In a pool robot, water leaves the pump upward through a rubber non-return flap into a riser pipe. This part houses the flap and joins the two. Heights are from its underside.
- It stands on a rubber gasket, 82 mm across, which it clamps with two M5 screws and 8 mm lock nuts on a 35 mm radius.
- The flap is part of the gasket: a disc 42 mm across, centred, hinged at its edge. It swings up 55 degrees and must not touch.
- The riser is PVC pipe, 48 outside and 40 bore, joined for good and watertight.
- A pump plate stands 42 mm from the axis up to 8 mm high; above 19 mm, a housing is 37 mm away on one side.
- 0.6 bar with the outlet shut; chlorinated water with sand.
- 150 a year.

Since the riser is PVC, this part is PVC too, and solvent cement makes the joint. Apart from two screw holes it is round, so it is turned from rod.

The flap sets the inside. Hinged 21 mm off the axis, its tip rises 42 x sin 55 = 34 mm. The room is 49 mm across, 3.5 mm clear all round the shut disc. As the flap opens, the disc's sides near the wall: at 55 degrees they reach 21 / cos 27.5° = 23.7 mm from the axis, which leaves 0.8 mm. The room stays straight to 37.5 mm. A cone then leads into the pipe's 40 mm bore without a ledge to catch hair.

The top 20 mm of the 64 mm height is a socket of 48.2 mm, which leaves a film for the cement and stops the pipe on a shoulder.

Outside, the body is 56 mm across. That gives a 3.5 mm wall and keeps 7 mm from the screws' centres, enough for the nuts. The flange matches the gasket at 82 mm, is 7 mm thick, and clears the pump plate by 1 mm.

The part in FreeCAD (millimetres):

```python
"""Valve body."""

import math
import FreeCAD as App
import Part
from FreeCAD import Vector

CLEAR = {3: 3.4, 4: 4.5, 5: 5.5, 6: 6.6, 10: 10.2}  # clearance holes
EDGE = 0.5  # lead-in chamfer
VALVE_FLANGE_D, VALVE_FLANGE_T, VALVE_D, VALVE_ROOM_D, VALVE_ROOM, VALVE_H, VALVE_SCREW_R = 82, 7, 56, 49, 40, 64, 35
PIPE_D, PIPE_BORE, PIPE_SOCKET, CEMENT = 48, 40, 20, 0.2  # VP40 pipe


def polar(r, angle, centre=(0, 0)):
    return (centre[0] + r * math.cos(math.radians(angle)), centre[1] + r * math.sin(math.radians(angle)))


def ring(r, count, start=0, centre=(0, 0)):
    return [polar(r, start + 360 * k / count, centre) for k in range(count)]


def half_section(points):
    """The half section of a round piece from (r, z) corners; a negative third figure is a chamfer."""
    corners = []
    for before, p, after in zip(points[-1:] + points[:-1], points, points[1:] + points[:1]):
        if len(p) == 3:
            corners += [tuple(a - p[2] * (b - a) / math.dist(p[:2], q[:2]) for a, b in zip(p[:2], q[:2])) for q in (before, after)]
        else:
            corners.append(p)
    return Part.Face(Part.makePolygon([Vector(r, 0, z) for r, z in corners + corners[:1]]))


def valve_body_section():
    seat, socket = VALVE_H - PIPE_SOCKET, (PIPE_D + CEMENT) / 2
    return half_section([(VALVE_ROOM_D / 2, 0, -EDGE), (VALVE_FLANGE_D / 2, 0, -EDGE), (VALVE_FLANGE_D / 2, VALVE_FLANGE_T, -EDGE), (VALVE_D / 2, VALVE_FLANGE_T), (VALVE_D / 2, VALVE_H, -EDGE),
                         (socket, VALVE_H, -1), (socket, seat), (PIPE_BORE / 2, seat), (PIPE_BORE / 2, VALVE_ROOM + 2), (VALVE_ROOM_D / 2, VALVE_ROOM - 2.5)])


body = valve_body_section().revolve(Vector(0, 0, 0), Vector(0, 0, 1), 360)
for x, y in ring(VALVE_SCREW_R, 2):
    body = body.cut(Part.makeCylinder(CLEAR[5] / 2, VALVE_FLANGE_T + 2, Vector(x, y, -1)))

result = body
Part.show(result)
```
